Four posts hold a load platform above the deck of a small robot.

- Below: a 2 mm acrylic deck with 3.4 mm holes lies on a 3 mm aluminium ledge with M3 threads. The post must clamp the deck to the ledge. A motor leaves 3.8 mm free under the ledge.
- Above: a 1.5 mm plate, held by an M3 × 10 screw with a 0.5 mm washer.
- A hand must reach a charging plug on the deck, so at least 25 mm has to stay clear; 43 mm is the most that the robot's height allows.
- Load: 48 N down on each.
- Pupils fit and remove the posts with a small spanner.
- Yearly quantity: 4,000.

A spanner needs flats, so I turn the post from 5 mm hexagon bar; the flats come with the bar. Free-cutting brass C360 turns and threads quickly and needs no coating in dry use.

The body is 30 mm long, which clears the hand and stays low. The M3 stud below is 6 mm: 2 mm in the deck, 3 mm in the ledge's full thread and 1 mm beyond, well short of the motor. The first 1.2 mm under the shoulder is plain and lies within the deck.

The shoulder bears on only 21.7 − 9.1 = 12.6 mm² of acrylic, so the post is drawn up to just 0.1 N m beyond the thread's own drag. That clamps with about 0.1 / (0.2 × 0.003) = 167 N, or 13 MPa on the deck; 0.5 N m, which a small spanner gives easily, would put 66 MPa on it and could crack it. So light a grip alone can shake loose as the robot drives, so the stud's thread carries a nylon locking patch from 2 to 5 mm below the shoulder, the depth of the ledge; liquid lockers craze acrylic. The patch wears each time the post is taken out, so a post that turns in without drag must be replaced.

At the top, the screw reaches 10 − 1.5 − 0.5 = 8 mm into the post. The thread is 10 mm deep in a hole drilled to 11.5 mm, so the screw can't bottom. Around the thread 14.6 mm² of brass remains, and 48 N puts only 3.3 MPa on it.

CAD program (OpenSCAD, mm):

```openscad
// Post.

$fn = 96;

M3 = 3;
M3_PITCH = 0.5;
POST_AF = 5;
POST_H = 30;
STUD_L = 6;
POST_TAP = 10;
POST_DRILL = 11.5;
EDGE = 0.3;  // broken edges and lead-ins
eps = 0.01;

module stud() {
    rotate_extrude()
        polygon([
            [0, -STUD_L],
            [M3 / 2 - EDGE, -STUD_L],
            [M3 / 2, -STUD_L + EDGE],
            [M3 / 2, eps],
            [0, eps]
        ]);
}

module tapped_hole() {
    drill_r = (M3 - M3_PITCH) / 2;
    rotate_extrude()
        polygon([
            [0, -POST_DRILL],
            [drill_r, -POST_DRILL],
            [drill_r, -POST_TAP],
            [M3 / 2, -POST_TAP],
            [M3 / 2, -EDGE],
            [M3 / 2 + EDGE + eps, eps],
            [0, eps]
        ]);
}

module post() {
    difference() {
        union() {
            cylinder(r = POST_AF / 2 / cos(30), h = POST_H, $fn = 6);
            stud();  // the nylon locking patch, 2 to 5 mm below the shoulder, isn't drawn
        }
        translate([0, 0, POST_H])
            tapped_hole();
    }
}

post();
```
